Behind the rear bearing of a servo motor a resolver's rotor is clamped on the shaft by an M10 × 1 nut. Something must carry the clamping force from that rotor to the bearing's inner ring and set the distance between them.

The bearing's rear face is z = 0, with the nut toward −z. The inner ring's flat face runs from 16.2 to 21.4 mm diameter; outside that is the bearing's seal, which must not be touched. The shaft is 11.98 mm here. The resolver's rotor has a hub 19 mm across and must start at z = −6. A fixed steel lip with a 27 mm bore surrounds the place. Allow for 5 kN from the nut, 3,900 rpm and 110 °C. We need 3,000 a year.

A plain ring will do, and its outside diameter is the one real choice. It must be over 16.2 mm to reach the bearing ring's flat, and under 21.4 to miss the seal. At 19 mm it matches the resolver's hub and clears the fixed lip by 4 mm all round.

With 0.3 mm chamfers the contact on the bearing runs from 16.2 to 18.4 mm diameter, about 60 mm². At 5 kN that is 84 MPa, well within what the steel stands.

The bore is 12.1 mm, a free fit on the shaft, so the ring seats on its faces and not on its bore. The length is 6 mm.

It is turned from 303 stainless bar, which cuts freely and needs no plating that would upset the length. The second face is cut in its own chucking, to length and parallel with the first.

The part in build123d (millimetres):

```python
"""Resolver spacer."""

from build123d import *

REAR_BEARING = (15, 21.4, 35, 11)
REAR_BEARING_AT = -166
RESOLVER_AT = -183
SPACER_BORE = 12.1
SPACER_D = 19
SPACER_AT = REAR_BEARING_AT - REAR_BEARING[3]


def outline(points, plane=Plane.XY):
    """A polygon; a third number rounds that corner."""
    with BuildSketch(plane) as sketch:
        Polygon(*[p[:2] for p in points], align=None)
        for p in points:
            if len(p) == 3:
                fillet(sketch.vertices().sort_by_distance((*p[:2], 0))[0], p[2])
    return sketch.sketch


def section(points):
    """Half of a round piece, from (radius, z) corners."""
    return outline(points, Plane.XZ)


def sleeve_section(bore, outside, length, edge):
    r, R = bore / 2, outside / 2
    return section([(r + edge, 0), (R - edge, 0), (R, -edge), (R, edge - length), (R - edge, -length), (r + edge, -length), (r, edge - length), (r, -edge)])


bore = SPACER_BORE
outside = SPACER_D
length = SPACER_AT - RESOLVER_AT
edge = 0.3

with BuildPart() as part:
    revolve(sleeve_section(bore, outside, length, edge))

result = part.part
```
